- The iron that carries the three-phase winding of a 22 kVA, 50 Hz alternator.
- Datum: the shaft's axis. Inside turns a four-pole rotor of 188 mm diameter and 170 mm length. The air gap must be 0.7 to 1.1 mm.
- Outside is a steel frame bored to 300 mm, with a step at one end to press against. Torque passes through this fit.
- Flux: 12.9 mWb a pole.
- Winding: 96 turns a phase in two layers, with insulation round the wires and a wedge 2 mm thick to close each slot.
- Cooling air must also pass between core and frame.
- Production: 1,500 a year.

Alternating flux calls for thin insulated sheets: 340 of 0.5 mm make up 170 mm. At half a million sheets a year a stamping die is the obvious route.

The bore is 190 mm, for a gap of 1 mm. I choose 36 slots, three for each pole and phase, with 16 conductors in each. The slots widen outward so that the teeth stay 8.3 mm wide. Flux in the gap peaks at about 0.80 T, and with a tooth pitch of 16.6 mm the teeth see 1.6 T.

Twelve shallow ducts, 56 mm wide and 5 deep, let air along the back. They leave 24 mm of iron behind the slots: 6.45 mWb / (24 x 170 mm) = 1.6 T, in balance with the teeth. The lands between them are 0.08 mm over the frame's bore and hold the core by its press fit. The sheets are stacked with a skew of one slot, though drawn straight.

CAD program (FreeCAD, mm):

```python
"""Stator core."""

import FreeCAD as App
import Part
from FreeCAD import Vector

FRAME_BORE = 300
FRAME_D = 310
CORE_X = (-330, -160)
STATOR_BORE = 190
SLOTS = 36
SLOT_R = (97, 121)
SLOT_HALF = (4.3, 6.4)
SLOT_MOUTH = 3
SLOT_CORNER = 2
CORE_DUCTS = 12
CORE_DUCT = (5, 56)
PRESS = 0.04

LENGTH = CORE_X[1] - CORE_X[0]
START = Vector(CORE_X[0], 0, 0)
AXIS = Vector(1, 0, 0)


def cylinder(radius):
    """A cylinder on the shaft axis, as long as the core."""
    return Part.makeCylinder(radius, LENGTH, START, AXIS)


def slot_outline():
    """A stator slot and its mouth, as points (y, z)."""
    mouth = SLOT_MOUTH / 2
    half = [
        (STATOR_BORE / 2 - 1, mouth),
        (SLOT_R[0], mouth),
        (SLOT_R[0], SLOT_HALF[0]),
        (SLOT_R[1], SLOT_HALF[1]),
    ]
    return [(y, -z) for y, z in half] + half[::-1]


def polar(shape, count):
    """Copies of a shape, evenly spaced around the shaft axis."""
    return [shape.rotated(Vector(0, 0, 0), AXIS, i * 360 / count) for i in range(count)]


duct = Part.makeBox(LENGTH, FRAME_D / 2, CORE_DUCT[1], Vector(CORE_X[0], 0, -CORE_DUCT[1] / 2))
duct = duct.cut(cylinder(FRAME_BORE / 2 - CORE_DUCT[0]))
floor_corners = [
    e for e in duct.Edges
    if e.CenterOfMass.y < FRAME_BORE / 2 - CORE_DUCT[0] and abs(e.CenterOfMass.z) > CORE_DUCT[1] / 2 - 0.1
]
duct = duct.makeFillet(2, floor_corners)

points = [Vector(CORE_X[0], y, z) for y, z in slot_outline()]
slot = Part.Face(Part.makePolygon(points + points[:1])).extrude(AXIS * LENGTH)
slot_corners = [
    e for e in slot.Edges
    if e.CenterOfMass.y > SLOT_R[1] - 0.1 and abs(e.CenterOfMass.z) > SLOT_HALF[1] - 0.1
]
slot = slot.makeFillet(SLOT_CORNER, slot_corners)

core = cylinder((FRAME_BORE + 2 * PRESS) / 2).cut(cylinder(STATOR_BORE / 2))
core = core.cut(polar(slot, SLOTS))
core = core.cut(polar(duct, CORE_DUCTS))  # cooling air passes between core and frame

result = core
Part.show(result)
```
